Design the right-hand side of the head on a belt-hoisted goods lift, which carries one end of the drive shaft. All positions are from the shaft axis. On the inner face sits a flange bearing with four M12 screws, 65 mm above, below, in front and behind; the shaft ends 4 mm short of that face, and the bearing presses down with about 2.2 kN. Below, the side overlaps the flat outer face of the mast, which ends 105 mm down and takes four M10 bolts at 50 mm front and rear, 135 and 185 mm down. Cross members meet the inner face with M8 screws at 90 and 110 mm front and rear, 73 mm down, and at 18 mm front and rear, 115.5 mm up. Covers lie on its top, 128 mm up, and on its front and rear edges, 125 mm out. Fifty a year.

Everything here bolts to one plane, so a flat plate is enough: 12 mm S235, laser-cut, tapped and powder coated.

The thickness comes from the bearing screws. They go in from inside the head, and 12 mm of plate gives M12 a thread as long as its diameter, so no nuts are needed outside. The shaft stops short of the plate, which therefore needs no bore and closes the head on this side.

The outline is 250 x 333 mm. Its top and upright edges support the covers, and its lower end reaches 205 mm below the shaft, 20 mm past the last mast bolts. The corners have a 5 mm radius, which clears the covers' folds. Mast bolts pass through 11 mm holes and the cross members' screws through 9 mm holes, whose play lets the head be squared before tightening.

The model, in CadQuery:

```python
"""Plain cheek."""

import math
import cadquery as cq

CLEAR = {2.5: 2.9, 3: 3.4, 4: 4.5, 5: 5.5, 6: 6.6, 8: 9, 10: 11, 12: 13.5}  # clearance holes, ISO 273 medium
SIDES = (-1, 1)
MAST_D = 250
MAST_Y = MAST_D / 2
MAST_JOINTS = (80, 500, 1730, 3115, 4500)
SPLICE_Y, SPLICE_Z = (75, 175), (30, 80)  # bolts, the heights from a joint
HEAD_BOTTOM = 4400
HEAD_TOP = 4733
CHEEK_T = 12
SHAFT_Z = 4605
BEARING_SQUARE = 92
BAR_Z = 4532
BAR_SCREW_Y = (15, 35)
BEAM_H = 25
BEAM_SCREW = 18

SPLICE_BOLTS = [(y - MAST_Y, MAST_JOINTS[-1] - z - SHAFT_Z) for y in SPLICE_Y for z in SPLICE_Z]
CHEEK_SCREWS = [(s * (MAST_Y - y), BAR_Z - SHAFT_Z) for s in SIDES for y in BAR_SCREW_Y] + [(s * BEAM_SCREW, HEAD_TOP - BEAM_H / 2 - SHAFT_Z) for s in SIDES]

result = (
    cq.Workplane("YZ", origin=(-CHEEK_T / 2, 0, 0))
    .center(0, (HEAD_BOTTOM + HEAD_TOP) / 2 - SHAFT_Z)
    .rect(MAST_D, HEAD_TOP - HEAD_BOTTOM)
    .extrude(CHEEK_T)
    .edges("|X")
    .fillet(5)
    .faces(">X")
    .workplane(origin=(0, 0, 0))
    .pushPoints(SPLICE_BOLTS)
    .hole(CLEAR[10])
    .faces(">X")
    .workplane(origin=(0, 0, 0))
    .pushPoints(CHEEK_SCREWS)
    .hole(CLEAR[8])
    .faces(">X")
    .workplane(origin=(0, 0, 0))
    .polarArray(BEARING_SQUARE / math.sqrt(2), 0, 360, 4)
    .hole(12)
)
```
